Each end of a linear carriage is closed by a plate that backs a 1 mm rubber wiper and also takes the blow when the carriage overruns. Heights are from the machine bed. The acetal cap behind it is 42 mm wide from 7.5 to 32 mm up, with 1.5 mm corner chamfers. Two end stops, 7 mm across, strike 17.5 mm either side at 11 mm and share up to 1,080 N. Through the plate pass two M2.5 screws, 10.7 mm either side at 17.5; four 2.2 mm screws, 17 mm either side at 25.3 and 10.5 mm either side at 28.7; and a 5 mm grease boss, 16 mm to one side at 20.5. The wiper's free lip, round a 12 mm screw at 23 mm, needs a ring of space 15 mm across. Plan for 10,000 a year.

At 10,000 a year a flat plate belongs in a progressive die, pierced and blanked in one pass from 0.8 mm DC01, then blackened.

Each end stop presses with 540 N on 38.5 mm², or 14 MPa. Steel spreads that over the rubber behind it, which the stops would otherwise squeeze and wear. The acetal cap alone would bear it, as it yields only at about 60 MPa. The plate has the cap's outline, so both stops land wholly on it.

A 15 mm bore leaves the wiper's lip free to bend round the screw. The screw holes are 2.9 and 2.7 mm. The grease boss gets 5.4 mm, 0.2 mm all round, so that it can't bind. The M2.5 screws have the same play and the 2.2 mm screws 0.25 mm, so the boss helps to place the plate. There are no bends or formed edges, and the plate adds only its own thickness to the carriage's length.

The part in CadQuery (millimetres):

```python
"""End seal plate."""

import math
import cadquery as cq

AXIS_Z = 23
CLEARANCE = {2.2: 2.7, 2.5: 2.9, 3: 3.4, 4: 4.5, 5: 5.5}  # from M2.5, ISO 273 medium
RACE_Y, RACE_Z = 21.5, 18.5
TURN_R = 3.75
LOOP_SLOPE = 30
BLOCK_W = 42
BLOCK_BOTTOM = 7.5
DECK_Z = 32
CAP_CHAMFER = 1.5
CAP_SCREWS = [(s * 10.7, 17.5) for s in (-1, 1)]
SEAL_SCREWS = [(s * y, z) for s in (-1, 1) for y, z in ((17, 25.3), (10.5, 28.7))]
BOSS_D = 5
BOSS_PLAY = 0.2
PORT_OFFSET = 4.5
SHEET_T, WIPER_T = 0.8, 1
SEAL_PLATE_BORE = 15


def polar(radius, angle, centre=(0, 0)):
    return centre[0] + radius * math.cos(math.radians(angle)), centre[1] + radius * math.sin(math.radians(angle))


TURN_CENTRE = polar(-TURN_R, LOOP_SLOPE, (RACE_Y, RACE_Z))
PORT = polar(PORT_OFFSET, LOOP_SLOPE + 90, TURN_CENTRE)
SEAL_PLATE_HOLES = {"seal screws": (SEAL_SCREWS, CLEARANCE[2.2]), "cap screws": (CAP_SCREWS, CLEARANCE[2.5]),
                    "grease port": ([PORT], BOSS_D + 2 * BOSS_PLAY), "opening for the screw": ([(0, AXIS_Z)], SEAL_PLATE_BORE)}


def across(x):
    """The plane square to the screw at x; its coordinates are y and z."""
    return cq.Workplane("YZ").workplane(offset=x)


def both_sides(half):
    """A closed outline from its +y half, listed upward."""
    return [*half, *((-y, z) for y, z in reversed(half))]


def carriage_outline():
    """The outline that return caps and end seals share."""
    return both_sides([(BLOCK_W / 2 - CAP_CHAMFER, BLOCK_BOTTOM), (BLOCK_W / 2, BLOCK_BOTTOM + CAP_CHAMFER),
                       (BLOCK_W / 2, DECK_Z - CAP_CHAMFER), (BLOCK_W / 2 - CAP_CHAMFER, DECK_Z)])


plate = across(WIPER_T).polyline(carriage_outline()).close()
for points, diameter in SEAL_PLATE_HOLES.values():
    plate = plate.pushPoints(points).circle(diameter / 2)

result = plate.extrude(SHEET_T)
```
